In a drone's battery tray, a 2.5 kg pack with a soft case, 91 mm wide and 61 mm high, must not press on two screw heads on the tray's front flange. From the tray's underside, the flange is 24 mm high and 60 mm wide, with its bend ending 2.4 mm up; the heads sit 16 mm up and 17 mm either side of the middle, 5.7 mm across and 1.65 mm high. Two straps hold the pack down on the tray's floor. It leans on the flange with its full 25 N when the aircraft is stood on its nose, and 100 trays are built a year.

A pad thicker than the heads is enough. At 4 mm it keeps the pack 2.35 mm clear of them. The pack's middle is higher than the pad, but the straps keep it from tipping over the pad's top edge. Its 25 N on about 1,100 mm² is only 0.02 MPa, so the rubber hardly gives.

EPDM stands weather and warmth and is soft on the battery's case. The pad is flat, so it is cut from sheet and bonded to the flange.

It measures 56 x 21 mm. It starts 3 mm above the tray's underside, clear of the bend, and so lies flat; its top is level with the flange's. Two 7 mm holes let the screw heads through with room for a slightly misplaced pad, and the corners have 3 mm radii.

The model, in FreeCAD:

```python
"""Cushion, drawn flat: x runs across the flange, y up it from the screws' height, 16 above the tray's underside, and z from the flange to the pack."""

import FreeCAD as App
import Part
from FreeCAD import Vector

CUSHION_T = 4
TRAY_FLANGE = 24
TRAY_FLANGE_HALF = 30
TRAY_HOLES = (-17, 17)

# stops the battery short of the screws' heads
width = 2 * TRAY_FLANGE_HALF - 4
height = TRAY_FLANGE - 3
cushion = Part.makeBox(width, height, CUSHION_T, Vector(-width / 2, -2.5 - height / 2, 0))
corners = [e for e in cushion.Edges if e.BoundBox.ZLength > CUSHION_T / 2]
cushion = cushion.makeFillet(3, corners)
for y in TRAY_HOLES:
    cushion = cushion.cut(Part.makeCylinder(3.5, CUSHION_T + 2, Vector(y, 0, -1)))

result = cushion
Part.show(result)
```
